In the elbow of a television mount's arm, this part is both the bearing on a 10 mm bolt and one half of the end stop, and sits in a tube 40 mm high with 1.5 mm walls. Measured outward from the top of the tube, the facing half has a 90 degree dog between 0.5 and 4.5 mm away, on the same axis, inside a ring of 14.2 mm bore; the elbow must turn freely through 164 degrees between its ends of travel. A hard pull puts 4 N m on the elbow, shared by two such stops, and 240,000 pieces are needed a year.

One piece can do both jobs: a sleeve as long as the tube is high, with a dog standing on from one end. The dog is 4 mm long, so it overlaps the facing one by 3.5 mm and stays 0.5 mm short of the body behind it. It spans 90 degrees; two such dogs leave 180 degrees free, which covers the 164.

The outside is 14 mm, which passes the ring, plus 0.04 mm of knurl, so that pressing it through both tube walls keeps it from turning. The bore is 10.1 mm. Half of 4 N m at a 6 mm radius is 330 N, or 18 MPa of shear over the dog's 18 mm² root.

At 240,000 a year I cold-form the blank from C10C wire instead of turning it. The dog is then milled and the piece zinc plated.

The part in CadQuery (millimetres):

```python
"""Stop sleeve, dog upward. z = 0 is at half the tube's height, so the tube's top is at z = 20."""

import cadquery as cq

TUBE_H = 40
ELBOW_D = 14
ELBOW_BORE = 10.1
KNURL = 0.04  # by which a sleeve is larger than its hole
DOG = 90
DOG_L = 4
length = TUBE_H

dog = (
    cq.Workplane("XY")
    .cylinder(DOG_L, (ELBOW_D + KNURL) / 2, angle=DOG)
    .rotate((0, 0, 0), (0, 0, 1), -DOG / 2)
    .translate((0, 0, (length + DOG_L) / 2))
)

sleeve = (
    cq.Workplane("XY")
    .cylinder(length, (ELBOW_D + KNURL) / 2)
    .union(dog)
    .faces("<Z")
    .workplane(origin=(0, 0, 0))
    .hole(ELBOW_BORE)
)

result = sleeve
```
